Connecting link between a small crank and the rocker that flaps a toy bird's wings.

- Yearly need: 200,000, as each bird has two, working as mirror images.
- Steel pins of 1.3 mm diameter at both ends, 12.4 mm apart. That distance sets where the stroke begins and ends; how wide it is comes from the crank's radius and the rocker's arm.
- Each pin leaves 1.4 mm between its head and the face behind the link.
- Lower pin: on a crank of 2.2 mm radius, turning at 870 rpm without end. Upper pin: swings only.
- The lower pin comes within 3.2 mm of the bird's middle plane, and the other link runs just across it.
- Push and pull of 5.4 N, reversing at every turn.
- A trace of grease, no further upkeep.

Running on steel with almost no grease asks for acetal, and 200,000 a year asks for moulding. The shape is flat and symmetrical end to end and face to face, so one piece serves both sides and cannot be fitted wrongly.

It is 1.2 mm thick, which leaves 0.2 mm of float under the pin's head. The bar is 1.3 mm wide: 5.4 N over 1.56 mm² is 3.5 MPa. Pushing is the harder case for a slim bar, but it would buckle only at about 32 N, six times the load.

The eyes are 2.9 mm across with 1.35 mm bores, so 0.78 mm of plastic surrounds each pin. At its closest, the lower eye still keeps 1.75 mm from the middle plane. The bar runs into the eyes with 1 mm radii, and the bores are chamfered on both faces.

The model, in build123d:

```python
"""Link."""

from build123d import *

RUN = 0.05  # play of the running bores, which are greased
LEAD_IN = 0.15
LINK_LENGTH, LINK_T, LINK_W, LINK_EYE = 12.4, 1.2, 1.3, 2.9
SHORT_PIN = (1.3, 1, 2.2)


def bore_mouth(part, d, z):
    """The rims of the bores of that diameter, at that height."""
    return part.edges().filter_by(GeomType.CIRCLE).filter_by(lambda e: abs(e.radius - d / 2) < 0.001 and abs(e.arc_center.Z - z) < 0.001)


with BuildPart() as link:
    with BuildSketch():
        with Locations((LINK_LENGTH / 2, 0)):
            Rectangle(LINK_LENGTH, LINK_W)
        with Locations((0, 0), (LINK_LENGTH, 0)):
            Circle(LINK_EYE / 2)
        fillet(vertices().filter_by(lambda v: abs(abs(v.Y) - LINK_W / 2) < 0.01), 1)
        with Locations((0, 0), (LINK_LENGTH, 0)):
            Circle((SHORT_PIN[0] + RUN) / 2, mode=Mode.SUBTRACT)
    extrude(amount=LINK_T)
    chamfer([edge for z in (0, LINK_T) for edge in bore_mouth(link, SHORT_PIN[0] + RUN, z)], LEAD_IN)

result = link.part
```
